Five motor controllers stand on an aluminium tray, with their heat sinks hanging below it. One fan blows down through the tray. This part must lead that air through all five sinks and keep it off the batteries beneath.

Datum: tray underside, on the centreline, at the sinks' front ends.

- Sinks: each 154 mm long, 90 mm wide and 19.5 mm high, side by side at 96 mm pitch, fins running fore and aft. The outer faces are at ±237 mm.
- Fan opening: 86 mm, centred 204 mm back and 146 mm to the left.
- Battery tops: 24 mm below the tray.
- Heat: about 600 W in all. Air leaves at the front.
- The tray is 4 mm aluminium 5052 and can be welded.
- Vibration, dust, some damp. 20 a year.

Only 24 mm lies between tray and batteries, and the fins take 19.5 mm of it. A pan of 2 mm sheet with 20 mm of depth inside leaves 0.5 mm under the fins and 2 mm over the batteries. So little air can slip past beneath the fins.

I use 5052-H32, the same alloy as the tray, because it folds without cracking and welds to it. The pan is laser cut and folded up on three sides, with 2 mm inside radius. The sides stand 480 mm apart, 3 mm off the outer sinks. The rear wall is 257 mm back, just behind the fan opening. This leaves a chamber 103 mm long behind the sinks, where air from the off-centre fan can spread across to the far side. The front stays open as the outlet.

At the two rear corners the folds need room. Walls that ended with their folds would stop about 4 mm short of each other over the pan's full height, and the fan would blow some air out through these gaps onto the batteries. So above the folds the walls run on into the corners, and leave seams of only 0.5 mm. Each seam is TIG welded shut before the pan goes on the tray, and so is the 3 mm notch at its foot. The welds are dressed flush underneath, as the batteries are only 2 mm away. How evenly the five sinks share the air is to be tested.

CAD program (build123d, mm):

```python
"""Air pan. Welded under the tray.

x runs forward, y to the left, and z up from the tray's underside; the sinks' front ends lie at x = -188.
"""

import math
from build123d import *

PAN_X, PAN_HALF, PAN_DEPTH, PAN_T = (-445, -188), 240, 20, 2


def rounded_wire(points, radii, closed):
    """Straight runs between the points, with an arc at each point that has a radius."""
    points, edges, ends = [Vector(p) for p in points], [], []
    for k, (p, r) in enumerate(zip(points, radii)):
        if r:
            a, b = (points[k - 1] - p).normalized(), (points[(k + 1) % len(points)] - p).normalized()
            half = math.acos(a.dot(b)) / 2
            ends.append((p + a * (r / math.tan(half)), p + (a + b).normalized() * (r / math.sin(half) - r), p + b * (r / math.tan(half))))
        else:
            ends.append((p,))
    for k, end in enumerate(ends):
        if len(end) == 3:
            edges.append(Edge.make_three_point_arc(*end))
        following = ends[(k + 1) % len(ends)][0]
        if (closed or k < len(ends) - 1) and (following - end[-1]).length > 1e-6:
            edges.append(Edge.make_line(end[-1], following))
    return Wire(edges)


def outline(points, plane=Plane.XY):
    """A face on the plane through corners (x, y) or (x, y, radius)."""
    if sum(a[0] * b[1] - a[1] * b[0] for a, b in zip(points, [*points[1:], points[0]])) < 0:
        points = points[::-1]
    return plane * Face(rounded_wire([p[:2] for p in points], [p[2] if len(p) > 2 else 0 for p in points], True))


def strip(path, t, r, plane=Plane.XY):
    """The section of bent sheet. The path is one face, the metal lies to its left, and r (or a corner's own) is the inside radius."""
    ways = [(Vector(b[:2]) - Vector(a[:2])).normalized() for a, b in zip(path, path[1:])]
    near, far = [], []
    for p, before, after in zip(path, [ways[0], *ways], [*ways, ways[-1]]):
        turn, inside = before.cross(after).Z, p[2] if len(p) > 2 else r
        shift = Vector(-before.Y - after.Y, before.X + after.X) * (t / (1 + before.dot(after)))
        radii = (0, 0) if abs(turn) < 1e-9 else (inside + t, inside) if turn > 0 else (inside, inside + t)
        near.append((p[0], p[1], radii[0]))
        far.append((p[0] + shift.X, p[1] + shift.Y, radii[1]))
    return outline(near + far[::-1], plane)


(rear, front), floor = PAN_X, -PAN_DEPTH
with BuildPart() as part:
    extrude(strip([(PAN_HALF, 0), (PAN_HALF, floor), (-PAN_HALF, floor), (-PAN_HALF, 0)], PAN_T, 2, Plane.YZ.offset(rear + 3)), front - rear - 3)
    extrude(strip([(rear + 10, floor), (rear, floor), (rear, 0)], PAN_T, 2, Plane.XZ), PAN_HALF - 3, both=True)
    # Above the folds the walls run on into the rear corners; the 0.5 seams and the notches at their feet are welded shut
    seam = PAN_HALF - 0.5
    extrude(outline([(-seam, floor + 3), (seam, floor + 3), (seam, 0), (-seam, 0)], Plane.YZ.offset(rear)), -PAN_T)
    for s in (1, -1):
        extrude(outline([(rear - PAN_T, floor + 3), (rear + 10, floor + 3), (rear + 10, 0), (rear - PAN_T, 0)], Plane.XZ.offset(-s * PAN_HALF)), -s * PAN_T)

result = part.part
```
